An insertion head has two coaxial shafts. Yours is the outer one: it drives the forming tools down 55.2 mm, then stops while the inner shaft goes on. We need 60 a year.

Heights are from its lower end, with the shaft raised:
- The inner shaft is 11.96 mm thick and slides through it.
- Two fixed bushes of 20 mm bore guide it, at 22 to 52 and 80 to 146 mm. Just below 80 mm the upper one opens to 24.4 mm by a 45° bevel, which lets the balls out and presses them back in as the shaft rises.
- A yoke with an M20x1 thread, 18 mm deep, sits at the lower end.
- A stop ring, M20x1 and 12 mm long, sits above. Its lower face is set between 203.7 and 205.2 mm.
- Three 6 mm balls, 120° apart, couple the shafts. When locked, their centres lie at 130 mm height and 6.95 mm radius. They must be able to move outward, and should rest inward by themselves.

Axial load is up to 1,050 N, about six strokes a second, in grease.

The balls and bushes wear this shaft long before the load strains it. The weakest section is across the three ball holes: about 125 mm² remains, so 1,050 N gives only 8 N/mm². I choose 42CrMo4, turned and gun-drilled, then hardened between the threads, ground outside and honed inside.

The outside is 19.96 mm and the bore 12 mm, which leaves 0.04 mm on the diameter at both sliding fits. The wall is about 4 mm.

The ball holes are 6.1 mm and slope 8° down toward the axis, so the balls tend inward. A ball weighs only 0.9 g, which gives 1.2 mN along the slope, and grease can hold it against that; the upper bush's bevel then presses it in. Locked, a ball reaches 9.95 mm radius and stays just inside the ground surface.

The lower end has 18 mm of M20x1 thread and the upper end 15 mm, each followed by a 2 mm relief of 18.6 mm diameter where the grinding wheel runs out. The length is 217.7 mm, so the shaft ends 0.5 mm above the stop ring at its highest setting.

The upper thread is shorter because of the upper bush, which ends at 146 mm. With the shaft fully down, an 18 mm thread would start at 144.5 mm, so 1.5 mm of it would enter the bush. At 15 mm it starts at 147.5 mm and stays 1.5 mm clear. With the shaft raised it starts at 202.7 mm, 1 mm below the stop ring's lowest setting, so the ring has thread over its whole length.

One of the threads still has to pass through both bushes at assembly. The model draws the crests at 20 mm, but a 6g thread has them at 19.79 to 19.97 mm, which clears the 20 mm bore. Turn them to between 19.8 and 19.9 mm, still within 6g: they then lie below the 19.96 mm ground surface and pass freely.

The model, in CadQuery:

```python
"""Hollow shaft. Ground between its two threads. The three holes fall toward the inner shaft, so that the balls tend toward its groove."""

from math import cos, radians, sin
import cadquery as cq

RUN = 0.04
FORMER_STROKE = 55.2
HEAD_BODY_Z = (280, 400)
YOKE_Z = 258
BALL_Z = 388
SHAFT_D = 12
SLEEVE_D = 20
BALL_X, BALL_SLOPE, BALL_ANGLES, BUFFER_Z = SLEEVE_D / 2 - 3.05, 8, (0, 120, 240), HEAD_BODY_Z[1] + 4
STOP_RING_Z = BUFFER_Z + 4 + FORMER_STROKE
SLEEVE_L = STOP_RING_Z + 12.5 - YOKE_Z
SLEEVE_THREAD, STOP_THREAD = 18, 15  # for the yoke; for the stop ring, short enough to stay out of the upper bush
REAR = (0, 1, 0)

r = SLEEVE_D / 2


def end(thread):
    """The profile of a threaded end, from the bore to the ground surface."""
    return [(SHAFT_D / 2, 0), (r - 0.7, 0), (r, 0.7), (r, thread), (r - 0.7, thread), (r - 0.7, thread + 2), (r - RUN / 2, thread + 2)]


shaft = (
    cq.Workplane("XZ")
    .polyline(end(SLEEVE_THREAD) + [(radius, SLEEVE_L - z) for radius, z in end(STOP_THREAD)[::-1]])
    .close()
    .revolve(360, (0, 0, 0), (0, 1, 0))
)

slope = radians(BALL_SLOPE)
ball_seat = cq.Plane(origin=(BALL_X, 0, BALL_Z - YOKE_Z), xDir=REAR, normal=(cos(slope), 0, sin(slope)))
drill = cq.Workplane(ball_seat).circle(6.1 / 2).extrude(5, both=True)
for a in BALL_ANGLES:
    shaft = shaft.cut(drill.rotate((0, 0, 0), (0, 0, 1), a))

result = shaft
```
